This part turns a toy motor's shaft into the stepping of a leg. One sits on each end of the shaft, so we need 200,000 a year.

Datum: the shaft's axis and the motor's middle.
- The shaft ends in a square of 2.0 mm across flats, its corners on a 2.5 mm circle, from 9.15 to 11.35 mm. The motor plate's outer face is at 9.0 mm.
- The leg bar is steel, 1.2 mm thick, with a 2.6 mm hole. Its inner face is at 12.7 mm.
- The bar must be carried round at a radius of 2.0 mm, in the direction square to one flat.
- The edge of a sliding plate passes 5.25 mm from the shaft's axis, on the side toward the rear.

Walking loads it with about 3.4 N, at up to 70 rpm. When a child blocks the foot, that becomes 22 N. It gets oil once, at the factory.

With a throw of 2.0 mm, a 2.5 mm crank pin overlaps the outline of the 2.5 mm shaft. The pin therefore cannot stand beside the shaft; it has to stand in front of its end. So the part is a round web with a blind socket on one face and the pin on the other.

The web is 3.3 mm thick: 2.3 mm of socket and 1 mm of floor. It ends 0.25 mm short of the leg bar. Its 7.5 mm disc is centred 1 mm off the shaft, midway between shaft and pin. It reaches 4.75 mm at most and passes the sliding plate by 0.5 mm.

The shape has no undercut along the axis, so it can be pressed and sintered. Bronze with oil in its pores suits a pin that is oiled only once. The socket grips the shaft's corners by 0.1 mm and leaves 0.04 mm at the flats. With the foot blocked, the pin's root sees 22 x 0.9/1.53 = 13 MPa.

CAD program (build123d, mm):

```python
"""Eccentric. A web with a blind square socket, and a small crank pin that overhangs the shaft's end.

The shaft's axis is z. The socket opens at z = 0, which lies 9.15 mm from the motor's middle, and the pin points outward.
"""

from build123d import *

SLIP = 0.04
LEAD_IN = 0.3
GRIP = 0.1  # interference, borne only by the corners of the square
SHAFT_D = 2.5
SHAFT_SQUARE = 2
THROW = 2
CRANK_PIN, WEB_D, WEB_T, WEB_SOCKET, WEB_PLAY = 2.5, 7.5, 3.3, 2.3, 0.25
BAR_T = 1.2


def rounded(corners):
    """A polygon from (x, y) or (x, y, radius) corners."""
    with BuildSketch() as shape:
        Polygon(*[c[:2] for c in corners], align=None)
        for x, y, radius in [c for c in corners if len(c) == 3]:
            fillet(shape.vertices().sort_by_distance((x, y, 0))[0], radius)
    return shape.sketch


def square_hole(d, across):
    """Takes the square of a round shaft, whose corners are what is left of d."""
    with BuildSketch() as hole:
        Circle(d / 2)
        Rectangle(across + SLIP, across + SLIP, mode=Mode.INTERSECT)
    return hole.sketch


def turned(corners):
    """A solid of revolution about z from (r, z) or (r, z, radius) corners."""
    with BuildPart() as part:
        with BuildSketch(Plane.XZ):
            add(rounded(corners))
        revolve(axis=Axis.Z)
    return part.part


def pointed_end(z, way, d, point=LEAD_IN):
    return [(d / 2, z - way * point), (d / 2 - point, z), (0, z)]


def eccentric_socket():
    return square_hole(SHAFT_D - GRIP, SHAFT_SQUARE)


ECCENTRIC_L = WEB_T + WEB_PLAY + BAR_T + 2 * LEAD_IN

with BuildPart() as eccentric:
    with BuildSketch():
        with Locations((THROW / 2, 0)):
            Circle(WEB_D / 2)
    extrude(amount=WEB_T)
    with Locations((THROW, 0)):
        add(turned([(0, WEB_T), (CRANK_PIN / 2, WEB_T), *pointed_end(ECCENTRIC_L, 1, CRANK_PIN)]))
    extrude(eccentric_socket(), amount=WEB_SOCKET, mode=Mode.SUBTRACT)

result = eccentric.part
```
